A toy's steering turret has one cross axle, driven by a gear between two plastic walls. Along the axle from the turret's centre, the drive wheel is centred at −16 with a pressed bore of 1.95 mm that is closed at −19.9, and its hub's inner end is at −11.65. The left wall spans −11.5 to −9.9 with a bearing hole of 2.95 mm. The gear's pressed bore of 2.75 mm runs from −9.85 to −4, and its hub, bored 3.45 mm, carries on to +12 through the right wall. A loose wheel with a 3.6 mm bore follows up to +18, then a spring of 4.2 mm inside and 5.2 mm outside, which must be held at 4.9 mm long and pushes with 4.8 N. Motor stall brings 90 mN m, and a child's palm on the toy puts 39 N on each tyre; 100,000 a year.

Everything threads on from one end, so the axle steps down that way: 3.4 mm for the loose wheel and the gear's hub, 2.8 mm for the gear's seat and the left bearing, and 2 mm for the drive wheel. Gear and wheel are each pressed until they meet a shoulder, at −4 and −11.65, so no gauge is needed to place them. Both seats are plain press fits; whether they carry the stall torque is to be tested.

At the other end a head, 6 mm across and 1.2 mm thick, sits at 22.9 and holds the spring at its 4.9 mm.

The weakest section is the 2 mm end at its shoulder: 39 N × 4.35 mm / 0.785 mm³ gives 215 MPa, below the roughly 300 MPa yield of drawn low-carbon wire. At 100,000 a year I head the axle from C10C wire and extrude the thinner seats, which wastes no bar, and nickel it.

CAD program (FreeCAD, mm):

```python
"""Axle."""

import FreeCAD as App
import Part
from FreeCAD import Vector

SHAFT_D = 2
TUB_W = 23
AXLE_D = 3.4
CROWN_SEAT_D = 2.8
AXLE_HEAD_D = 6
AXLE_HEAD_H = 1.2
WHEEL_FLOAT = 0.15
FREE_HUB_X = (12, 18)
DRAG_L = 4.9
WHEEL_SEAT_X, AXLE_X = -TUB_W / 2 - WHEEL_FLOAT, (-19.7, FREE_HUB_X[1] + DRAG_L)
AXLE_MOUNT = 4


def turned(points):
    """A profile of (r, z), revolved about z."""
    corners = [Vector(r, 0, z) for r, z in points]
    face = Part.Face(Part.makePolygon(corners + corners[:1]))
    return face.revolve(Vector(0, 0, 0), Vector(0, 0, 1), 360)


def axle_profile():
    """Along z from the turret's axis: seats of the drive wheel and the gear, the shank and the head."""
    (tip, neck), top = AXLE_X, AXLE_X[1] + AXLE_HEAD_H
    r, seat, shank, head = SHAFT_D / 2, CROWN_SEAT_D / 2, AXLE_D / 2, AXLE_HEAD_D / 2
    return [(0, tip), (r - 0.2, tip), (r, tip + 0.2), (r, WHEEL_SEAT_X), (seat, WHEEL_SEAT_X), (seat, -AXLE_MOUNT), (shank, -AXLE_MOUNT),
            (shank, neck), (head, neck), (head, top - 0.3), (head - 0.3, top), (0, top)]


axle = turned(axle_profile())

result = axle
Part.show(result)
```
